A dome camera looks out through the sloping sheet roof of a fire-service robot. Rain and hose spray must not get past it. We need the seal between the two, five a year.

Datum: the camera's axis, square to the roof. The roof hole is 51.6 mm and the camera's neck 51 mm. Under the roof, the camera has a flat flange 98 mm in diameter. Three bosses, 7 mm in diameter, stand on it on a circle of 84 mm, evenly spaced. They touch the roof's underside and hold the flange 1.4 mm below it. One screw passes down through the roof into each boss, so water can also come in at the screws.

The roof is thin sheet and must not be bulged by the seal. The camera is taken out now and then.

The bosses fix the gap at 1.4 mm, whatever the screws do. So the seal needs a material that fills that gap with little force: closed-cell foam, 2 mm thick, squeezed by 30%. Solid rubber of that thickness would push the thin roof up between the screws.

The ring uses the whole flange, 98 mm outside and 51.6 mm inside, in line with the roof hole. Three holes of 7.4 mm let the bosses through with 0.2 mm all round.

There are two ways in for water. From the neck, it has to cross 12.5 mm of unbroken foam to reach a boss. From a screw, 3.3 mm of foam remains to the outer edge.

It is cut flat from self-adhesive sheet. The adhesive holds it to the roof, so it stays in place when the camera comes out.

CAD program (CadQuery, mm):

```python
"""Dome seal."""

import math
import cadquery as cq

SEAL_T = 2
DOME_NECK = 51
DOME_CIRCLE = 84
DOME_SCREW_ANGLE = 35
DOME_FLANGE = 98
DOME_BOSS = 7


def polar(radius, angle):
    return radius * math.cos(math.radians(angle)), radius * math.sin(math.radians(angle))


def circle_of(diameter, count, start=45):
    return [polar(diameter / 2, start + k * 360 / count) for k in range(count)]


DOME_SCREWS = circle_of(DOME_CIRCLE, 3, DOME_SCREW_ANGLE)
outside = DOME_FLANGE
bore = DOME_NECK + 0.6
thickness = SEAL_T
hole = DOME_BOSS + 0.4
points = DOME_SCREWS

gasket = (
    cq.Workplane("XY")
    .circle(outside / 2)
    .circle(bore / 2)
    .pushPoints(points)
    .circle(hole / 2)
    .extrude(thickness)
)

result = gasket
```
